- Supports a round cap on top of a helicopter mast, and must keep the nut below it from working loose. Heights are from the rotor hub's centre.
- Mast: M30 × 1.5 thread up to its end at 48 mm. The nut's top face is at 34 mm.
- Cap drum: 1.5 mm sheet with its underside at 62 mm, a 30.4 mm centre hole and three M6 screws on a 44 mm radius.
- A central stem with an M10 thread, reaching from 63 down to 50 mm, seats on this part at 66 mm.
- The cap is 308 mm across and weighs about 1 kg. All of it turns at 719 rpm, in rain.
- Two per aircraft, 60 a year.

If the post screws on to the mast's own thread, it can jam the nut and carry the cap at once. It takes 14 mm of the M30 thread and bears on the nut at 34 mm. An M6 set screw through its side locks the post itself.

Everything is round, so I turn it from 7075. A 46 mm neck spreads through a cone into a 104 mm flange, 6 mm thick at the rim and about 8 at the three M6 threads. The cone backs up the sheet without the weight of a solid block.

A spigot of 30 mm stands 4 mm above the flange and centres the drum. With 0.2 mm of play to one side, 1 kg × 75.3² × 0.0002 m gives about 1 N of imbalance. The spigot's top is the stem's seat at 66 mm. Below it is an M10 thread, then a wider relief in which the M30 thread runs out, clear of the mast's end.

The model, in CadQuery:

```python
"""Cap post. Jams the mast nut, and is itself locked by a set screw."""

import cadquery as cq

LEAD_IN = 0.5  # chamfer round the foot

HUB_HALF = 25
MAST_TOP = HUB_HALF + 23
CAP_FOOT = 62
CAP_FLANGE_D = 104
CAP_BOLT_R = 44
MAST_NUT_L, POST_R = 9, 23
POST_FOOT = HUB_HALF + MAST_NUT_L
POST_LOCK = cq.Plane(origin=(POST_R, 0, POST_FOOT + 7), xDir=(0, 1, 0), normal=(1, 0, 0))
CAP_POST = [(15, POST_FOOT), (POST_R - LEAD_IN, POST_FOOT), (POST_R, POST_FOOT + LEAD_IN), (POST_R, 49), (CAP_FLANGE_D / 2, CAP_FOOT - 6), (CAP_FLANGE_D / 2, CAP_FOOT), (15, CAP_FOOT),
            (15, CAP_FOOT + 3.5), (14.5, CAP_FOOT + 4), (5, CAP_FOOT + 4), (5, MAST_TOP + 7), (15.5, MAST_TOP + 7), (15.5, MAST_TOP + 3), (15, MAST_TOP + 3)]

post = cq.Workplane("XZ").polyline(CAP_POST).close().revolve(360, (0, 0), (0, 1))
post = post.cut(cq.Workplane("XY").polarArray(CAP_BOLT_R, 0, 360, 3).circle(3).extrude(100))
post = post.cut(cq.Workplane(POST_LOCK).circle(3).extrude(-12))

result = post
```
